We need the blade for one-hand snips that cut thread, cloth and soft stems, often damp. Two of the same piece work face to face, one turned over, so 400,000 a year.

Datum: pivot centre on the inner face, x to the rear, y towards the blade's own grip.

- Pivot: an 8.3 mm plastic hub, on which one blade of the pair turns with 0.1 mm play; it is moulded through the other's bore and fills it. A screw there presses the pair together; nothing presses them further out.
- Handle: plastic that grips the blade behind the pivot, with room for steel to x = 20 and up to y = 17. Below, the plastic ends at y = −7 under the pivot, −2 at x = 9 and 1.4 past x = 16; the other handle and the lock move there. It must not work loose.
- Tip at x = −54. Shut, the edges must have passed each other there, and the pair may be 5 mm wide 10 mm back.
- Each half swings 12.5° from shut; the edges should then cross about 20 mm from the pivot.

Worst load: 490 N on the edge, 19 mm from the pivot. The tip meets soft work only.

The edge must survive damp and sap, so I take 420 stainless at about 54 HRC. One thickness, 1.8 mm, suits blanking from strip, then hardening and grinding.

The edge is straight, at 5.8° to the centre line and 0.45 mm past it at the tip, so the shut pair overlaps 0.9 mm. It passes 5.9 mm from the pivot, so at 12.5° the crossing is at 5.9/sin 18.3° = 19 mm. The bevel leaves a 60° edge, and a facet thins the point to about half a millimetre. That point is for soft work only.

The bore is 8.4 mm in a 13 mm eye, leaving 2.3 mm of steel all round. The 9.3 N·m from the worst load gives about 250 MPa there. A small chamfer keeps the bore from scraping the hub.

Behind the eye, the tang has a 3 mm hole and a half-round notch for the plastic to fill. The blade is drawn flat; a 0.3° set, coined before hardening, presses the edges together.

CAD program (FreeCAD, mm):

```python
"""Blade."""

import math

import FreeCAD as App
import Part
from FreeCAD import Vector

BLADE_T = 1.8
TIP_X, TIP_R, ROOT_X = -54, 0.3, -3
EDGE_TIP, EDGE_ANGLE = Vector(TIP_X, 0.45, 0), 5.8  # shut, the edges have passed each other at the tip
BACK = [(TIP_X, -0.35), (-30, -3.7), (ROOT_X, -5.5)]
BEVEL_ANGLE, BEVEL_L, RUN_OUT = 60, 42, (ROOT_X, 6.9)
FACET, FACET_ANGLE = [(-44, 8), (-60, -1.2)], 16  # thins the point
EYE_D, BORE_D, BORE_CHAMFER, KEY_AT, KEY_D = 13, 8.4, 0.15, (15.2, 11.5), 3
TANG, TANG_R = [(4, -4.6), (9.5, -0.6), (15, 0.7), (19.5, 6), (19.5, 16), (11, 16)], 1
NOTCH_X, NOTCH_Y, NOTCH_D = 7, 6.4, 4.6  # half-round, at the tang's root


def along_edge(r):
    angle = math.radians(EDGE_ANGLE)
    return (EDGE_TIP.x + r * math.cos(angle), EDGE_TIP.y + r * math.sin(angle))


BEVEL = [RUN_OUT, *(along_edge(along) for along in (BEVEL_L, -5))]


def make_plate(arc, points):
    # The arc's three points, then straight lines from its end back to its start
    start, middle, end = [Vector(x, y, 0) for x, y in arc]
    lines = Part.makePolygon([end, *(Vector(x, y, 0) for x, y in points), start])
    outline = Part.Wire([Part.Arc(start, middle, end).toShape(), *lines.Edges])
    return Part.Face(outline).extrude(Vector(0, 0, BLADE_T))


def upright_edges(shape):
    # Only these have their centre at half the thickness
    return [e for e in shape.Edges if abs(e.CenterOfMass.z - BLADE_T / 2) < 0.01]


def make_blank():
    notch = Vector(NOTCH_X, NOTCH_Y, BLADE_T / 2)
    eye = Part.makeCylinder(EYE_D / 2, BLADE_T)
    tang = make_plate(
        [
            (NOTCH_X, NOTCH_Y + NOTCH_D),
            (NOTCH_X + NOTCH_D / 2, NOTCH_Y + NOTCH_D / 2),
            (NOTCH_X, NOTCH_Y),
        ],
        [(0, NOTCH_Y), *TANG],
    )
    blank = make_plate(BACK, [along_edge(-TIP_X), along_edge(0)])
    tip = [e for e in upright_edges(blank) if e.CenterOfMass.x < TIP_X + 0.01]
    blank = blank.makeFillet(TIP_R, tip)
    blank = blank.fuse([eye, tang]).removeSplitter()
    corners = [
        e
        for e in upright_edges(blank)
        if e.CenterOfMass.x > -EYE_D and (e.CenterOfMass - notch).Length > 0.01
    ]
    return blank.makeFillet(TANG_R, corners)


def spread_corners(points, spread):
    # Moves the sides of a counterclockwise polygon outwards, with sharp corners
    corners = []
    for i, point in enumerate(points):
        before = (point - points[i - 1]).normalize()
        after = (points(i + 1) if callable(points) else points[(i + 1) % len(points)]) - point
        after.normalize()
        both = before + after
        corners.append(point + Vector(both.y, -both.x, 0) * (spread / (1 + before.dot(after))))
    return corners


def make_blade():
    # Drawn flat, as the screw presses the pair together; with their set they touch at edge and eye only
    bore = Part.makeCylinder(BORE_D / 2, BLADE_T)
    key = Part.makeCylinder(KEY_D / 2, BLADE_T, Vector(*KEY_AT, 0))
    chamfer = Part.makeCone(BORE_D / 2 + BORE_CHAMFER, BORE_D / 2, BORE_CHAMFER)
    blade = make_blank().cut(bore).cut(key).cut(chamfer)
    for edge, angle in ((BEVEL, BEVEL_ANGLE), (FACET, FACET_ANGLE)):
        bottom = [Vector(x, y, 0) for x, y in (*edge[::-1], (edge[-1][0], EYE_D))]
        spread = BLADE_T / math.tan(math.radians(angle))
        top = [corner + Vector(0, 0, BLADE_T) for corner in spread_corners(bottom, spread)]
        sections = [Part.makePolygon([*points, points[0]]) for points in (bottom, top)]
        blade = blade.cut(Part.makeLoft(sections, True, True))
    return blade


result = make_blade()
Part.show(result)
```
